Under a workpiece on a welding positioner, this part holds a round rest pad at a fixed height. Its foot stands on the beam's flat work face over an M12 stud that sticks up 18 mm. The pad is 115 mm across and its underside is 116 mm above that face, and an M10 countersunk screw comes 13 mm down through the pad on the same centre line. The whole payload, 300 kg with a factor of 1.5 for setting it down, may land here as 4.5 kN straight down; clamps take all side load. It sees spatter and is removed by hand for some jobs. The yearly quantity is 20.

With only a downward load, a short round column is enough. I turn it from 30 mm S355 bar, 116 mm long, with both ends square to the axis.

The weakest section is at the M12 thread, where 594 mm² remain. The 4.5 kN gives 8 MPa there if it lands on the centre line. On the pad's rim, 57.5 mm off, it also bends the post with 259 N·m. With a section modulus of 2580 mm³ that adds 100 MPa, so 108 MPa in all against a yield of 345 MPa. The post holds with a factor of 3, and this bending sets the diameter, not the plain load.

Such a load also tries to tip the joints at both ends. With the pressure centred 10 mm from the axis, the stud and the pad's screw each pull about 21 kN. That is 254 MPa in the M12 and 369 MPa in the M10. The pad's screw is within the 640 MPa of grade 8.8. The stud on the beam is a set screw, though, which is hardened for pressure and isn't rated to pull. It must be changed for a plain M12 stud of grade 8.8, also 30 mm long, which bears the 254 MPa.

Both ends have threads 22 mm deep, which leaves 4 mm spare under the stud and 9 mm under the pad's screw. Neither can bottom out before the faces meet.

The round shape lets a fitter spin it on and off the stud by hand. Small 0.5 mm chamfers keep burrs off the work face, and the post is painted.

CAD program (FreeCAD, mm):

```python
"""Rest post."""

import FreeCAD as App
import Part
from FreeCAD import Vector

PITCH = {3: 0.5, 4: 0.7, 5: 0.8, 6: 1, 8: 1.25, 10: 1.5, 12: 1.75, 16: 2}  # ISO metric coarse
TAP_DRILL = {3: 2.5, 4: 3.3, 5: 4.2, 6: 5, 8: 6.8, 10: 8.5, 12: 10.2}
REST_D = 30
REST_HEIGHT = 116
REST_THREAD = 22


def tapped(shape, point, d, depth, way):
    """Blind threads, drilled three pitches deeper."""
    thread = Part.makeCylinder(d / 2, depth, point, way)
    drill = Part.makeCylinder(TAP_DRILL[d] / 2, depth + 3 * PITCH[d], point, way)
    return shape.cut(thread).cut(drill)


part = Part.makeCylinder(REST_D / 2, REST_HEIGHT)
part = part.makeChamfer(0.5, [e for e in part.Edges if isinstance(e.Curve, Part.Circle)])
part = tapped(part, Vector(0, 0, REST_HEIGHT), 10, REST_THREAD, Vector(0, 0, -1))
part = tapped(part, Vector(0, 0, 0), 12, REST_THREAD, Vector(0, 0, 1))

result = part
Part.show(result)
```
